A model bulldozer's ripper has three upright shanks, 40 mm apart, each with a tooth at its foot. Design one shank that serves in all three places.

Datum: the arm axle; x to the rear, z up, in mm.

- (0, 0): 4.7 mm cross axle through all three shanks, which must not turn on it.
- (0, 8) and (-12.9, 85.4): 4.7 mm axles that turn freely.
- (2, 34) and (2, 58): 4.95 mm pegs of the plates between the shanks, 3.8 mm deep from each side.
- Rear cover: seats on studs at x = 16, z = 56 and 64.
- Side cover, on either side: seats on studs at (12, 8) and (12, 56).
- Tooth: 7.8 mm across its top, with a 3.2 mm bore 4 mm deep, at x = -1. It is 10.5 mm long and should end just above the floor, at z = -48.

Studs are 4.9 x 1.8 mm. Worst load: 12 N rearward at the tooth's point. 60,000 a year.

Everything meets the shank either through its thickness or in its middle plane, so it becomes a flat profile, 7.8 mm thick, parted at mid-thickness. The rear studs and the tooth's peg lie across the parting line, and the holes run with the pull. The mould needs no slides.

The post is 20 mm deep, from 4 mm ahead of the arm axle's centre to the rear cover's seat. A horn leans forward from its top to the upper axle. The foot ends at z = -37, which puts the tooth's point at -47.5.

The cross hole at the datum keeps all three shanks in line. The other axles turn in 4.9 mm holes. A third hole lies midway between the pegs' two.

At the arm axle 12 N x 47.5 mm is 570 N mm. Two rims 19 mm apart take it as 30 N each, about 3 MPa, so ABS would be ample for the post. An I-section with a 2 mm web and 1.2 mm rims avoids sink.

Studs on both sides let one moulding serve left, right and middle. The tooth's peg is 3.25 mm, for a press fit in the 3.2 mm bore, and it decides the material: 12 N x 10.5 mm is 126 N mm, which bends it at 37 MPa, hardly under ABS's yield of about 40 MPa. The shank is therefore moulded in polycarbonate, which yields at about 60 MPa, so the peg works at 62% of yield. Polycarbonate can craze where oil meets a press fit, so the axles run dry.

The part in FreeCAD (millimetres):

```python
"""Shank. x runs to the rear and y up, with the arm axle at (596, 48); z = 0 is mid-thickness."""

import FreeCAD as App
import Part
from FreeCAD import Vector
from math import cos, degrees, radians, sin, tan

U, PLATE, BRICK, GAP = 8, 3.2, 9.6, 0.2
STUD = 4.9
STUD_H = 1.8
HOLE, HOLE_Z, COUNTERBORE, COUNTERBORE_H = 4.9, 5.8, 6.2, 0.8
BAR = 3.2
TIGHT = 0.05
AXLE, AXLE_ARM = 4.7, 1.85  # 0.1 under the standard 4.8 for a moulded running fit
BEAM = U - GAP
ROOF = 1.2
WEB = 2
DRAFT = 0.6
LAND = 2.8
ROOT = 0.3
TAIL = 408
FLOOR = 36.4
LOWER = FLOOR + PLATE
MID_DECK = LOWER + 3 * BRICK
UPPER = MID_DECK + PLATE
LID = UPPER + 5 * BRICK
GLAND_H = 2
EYE_L = 28
RIPPER_BARREL = 116
YOKE_L = 22
RIPPER_X = TAIL + U
SHANK_X = 596
RIPPER_ARM = (SHANK_X, 48)
RIPPER_RAM = (SHANK_X, 56)
TOP_LINK_L, TOP_LINK_RISE = YOKE_L + RIPPER_BARREL + GLAND_H + EYE_L, radians(6)
TOP_PIVOT = (RIPPER_X, LID - BRICK + HOLE_Z)
RIPPER_TOP = (RIPPER_X + TOP_LINK_L * cos(TOP_LINK_RISE), TOP_PIVOT[1] + TOP_LINK_L * sin(TOP_LINK_RISE))
SHANK_BACK = 612
SHANK_TOP = 116
PUSH_PEGS = (82, 94, 106)
TOOTH = (595, 11)


def mirrored(half):
    return half + [(-x, y) for x, y in reversed(half)]


def drafted(points, d, h, z=0, grows=False, draft=DRAFT):
    """Drafted rounds, d across at their foot."""
    top = d / 2 + h * tan(radians(draft)) * (1 if grows else -1)
    return [Part.makeCone(d / 2, top, h, Vector(x, y, z)) for x, y in points]


def pin_holes(points, length=BEAM):
    """Standard pin holes, counterbored at both ends."""
    r, floor = HOLE / 2, length / 2 - COUNTERBORE_H
    half = [(floor - 0.25, r), (floor, r + 0.15), (floor, COUNTERBORE / 2 - 0.05), (floor + 1, COUNTERBORE / 2), (floor + 1, 0)]
    profile = [Vector(x, 0, z) for z, x in mirrored(half)]
    hole = Part.Face(Part.makePolygon(profile + profile[:1])).revolve(Vector(0, 0, 0), Vector(0, 0, 1), 360)
    return [hole.translated(Vector(x, y, 0)) for x, y in points]


def cross(point, length, less=0):
    """The standard cross section, along z about the point."""
    x, y = point
    long, arm = AXLE + 1, AXLE_ARM - less
    flat = Part.makeBox(long, arm, length, Vector(x - long / 2, y - arm / 2, -length / 2))
    upright = Part.makeBox(arm, long, length, Vector(x - arm / 2, y - long / 2, -length / 2))
    return flat.fuse(upright).common(Part.makeCylinder((AXLE - less) / 2, length, Vector(x, y, -length / 2)))


def normals(outline):
    """Unit normals into a counter-clockwise outline, one for each side."""
    ends = outline[1:] + outline[:1]
    return [Vector(y0 - y1, x1 - x0, 0).normalize() for (x0, y0), (x1, y1) in zip(outline, ends)]


def mitre(a, b, distance):
    """The shift of a corner when its two sides move by distance along their normals."""
    return (a + b) * (distance / (1 + a.dot(b)))


def inset(outline, distance, z):
    into = normals(outline)
    points = [Vector(x, y, z) + mitre(into[i - 1], into[i], distance) for i, (x, y) in enumerate(outline)]
    return Part.makePolygon(points + points[:1])


def tapered(outline, h):
    """The outline raised from z = 0 with draft, its inside corners rounded into cones."""
    shift, lift = h * tan(radians(DRAFT)), Vector(0, 0, h)
    into = normals(outline)
    foot = [Vector(x, y, 0) for x, y in outline]
    faces, arcs, arrive, leave = [], {}, [], []
    for i, corner in enumerate(foot):
        a, b = into[i - 1], into[i]
        if a.cross(b).z > 0:
            top = corner + mitre(a, b, shift) + lift
            arrive.append(top)
            leave.append(top)
        else:
            start, end = corner + a * shift + lift, corner + b * shift + lift
            middle = corner + (a + b).normalize() * shift + lift
            arrive.append(start)
            leave.append(end)
            arcs[i] = Part.Arc(start, middle, end).toShape()
            slope = Part.LineSegment(corner, end).toShape()
            faces.append(slope.revolve(corner, Vector(0, 0, 1), degrees(a.getAngle(b))))

    rim = []
    for i in range(len(foot)):
        j = (i + 1) % len(foot)
        faces.append(Part.Face(Part.makePolygon([foot[i], foot[j], arrive[j], leave[i], foot[i]])))
        if i in arcs:
            rim.append(arcs[i])
        rim.append(Part.LineSegment(leave[i], arrive[j]).toShape())
    faces.append(Part.Face(Part.makePolygon(foot + foot[:1])))
    faces.append(Part.Face(Part.Wire(rim)))
    return Part.Solid(Part.Shell(faces))


def girder(outline, holes, axle):
    """An I-section beam about the XY plane: rim, web and bosses."""
    rim = inset(outline, ROOF, WEB / 2)
    mouth = inset(outline, ROOF - BEAM / 2 * tan(radians(DRAFT)), WEB / 2 + BEAM / 2)
    pockets = Part.makeLoft([rim, mouth], True).cut(drafted([*holes, axle], BEAM + 0.5, BEAM, draft=1.5))
    pockets = [pocket for pocket in pockets.Solids if pocket.Volume > 24]
    half = tapered(outline, BEAM / 2).cut(pockets).cut(drafted([axle], AXLE, 2, LAND, True, 12))
    beam = half.fuse(half.mirror(Vector(0, 0, 0), Vector(0, 0, 1)))
    return beam.cut(pin_holes(holes)).cut(cross(axle, 60, TIGHT))


hx, hz = RIPPER_TOP
outline = [(605, TOOTH[1]), (SHANK_BACK, 38), (SHANK_BACK, SHANK_TOP), (hx + 8, hz + 4.2),
           (hx - 2, hz + 4.2), (hx - 4.4, hz + 2), (hx - 4.4, hz - 2), (hx - 2, hz - 4.2), (hx + 3, hz - 4.2),
           (598, SHANK_TOP), (591.8, SHANK_TOP), (591.8, 40), (589, 34), (590, TOOTH[1])]
shank = girder(outline, [RIPPER_TOP, RIPPER_RAM, *[(SHANK_X + 2, z) for z in PUSH_PEGS]], RIPPER_ARM)

back_studs = [
    Part.makeCylinder(STUD / 2, STUD_H + ROOT, Vector(SHANK_BACK - ROOT, SHANK_TOP - dz, 0), Vector(1, 0, 0))
    for dz in (4, 12)
]
tooth_peg = Part.makeCylinder(
    (BAR + TIGHT) / 2,  # bends at 37 MPa, so the shank is polycarbonate
    3.6 + ROOT,
    Vector(TOOTH[0], TOOTH[1] + ROOT, 0),
    Vector(0, -1, 0),
)

seats = [(SHANK_BACK - 4, SHANK_TOP - dz) for dz in (12, 60)]
studs = [Part.makeCylinder(STUD / 2, STUD_H + ROOT, Vector(x, y, BEAM / 2 - ROOT)) for x, y in seats]
studs += drafted(seats, 5.9, BEAM / 2, draft=2)
side_studs = studs[0].fuse(studs[1:]).cut(drafted(seats, 2.4, BEAM, WEB / 2, True, 2))
side_studs = side_studs.fuse(side_studs.mirror(Vector(0, 0, 0), Vector(0, 0, 1)))

result = shank.fuse(back_studs).fuse(tooth_peg).fuse(side_studs).removeSplitter()
Part.show(result)
```
